We need a bezel that holds the protective window in front of a drone's camera lens. Users lay the camera face down, so the window must not touch the table.

Heights count forward from the camera housing's flat front face, which is 34 mm across. The housing is plastic, 1.2 thick there, with a 26.1 mm hole on the lens axis. The window is coated glass, 24 across and 1 thick, fitted from behind with its front at -2. The lens barrel begins at -3.4, just behind it. The front lens itself is 12 mm across and lies at -5.9. Its picture reaches 36° off the axis, and nothing may cut into it.

The bezel is the most visible detail of the product and gets rubbed and knocked. One per drone, 20,000 a year.

A straight bore would spoil the picture. At 21 mm across and carried forward to +2, it would cut the view at atan(4.5 / 7.9) = 30 degrees. So the bore stays cylindrical only up to -0.5, where the limit is 40 degrees, and then opens to 28 mm at the front.

The ring stands 2 mm proud of the housing. That puts the glass 4 mm behind whatever the camera is laid on. A 26 mm spigot, 2 mm long, is glued into the housing's hole, and a 32 mm flange covers the joint. The spigot's rear face gives the glass a bonding land 1.5 mm wide.

I choose 6061 aluminium, grey anodised, because the edge will be rubbed and a plastic one would soon show it. Every surface is round about one axis, so it is turned from tube, which wastes less than bar. The outer edge has a 0.8 mm chamfer.

The part in CadQuery (millimetres):

```python
"""Lens ring."""

import cadquery as cq

LENS_RING = dict(d=32, spigot=26, bore=21, mouth=28, high=2, deep=2)

s = LENS_RING
bezel = (
    cq.Workplane("XZ")
    .polyline([
        (s["bore"] / 2, -s["deep"]),
        (s["spigot"] / 2, -s["deep"]),
        (s["spigot"] / 2, 0),
        (s["d"] / 2, 0),
        (s["d"] / 2, s["high"] - 0.8),
        (s["d"] / 2 - 0.8, s["high"]),
        (s["mouth"] / 2, s["high"]),
        (s["bore"] / 2, -0.5),
    ])
    .close()
    .revolve(360, (0, 0, 0), (0, 1, 0))
)

result = bezel
```
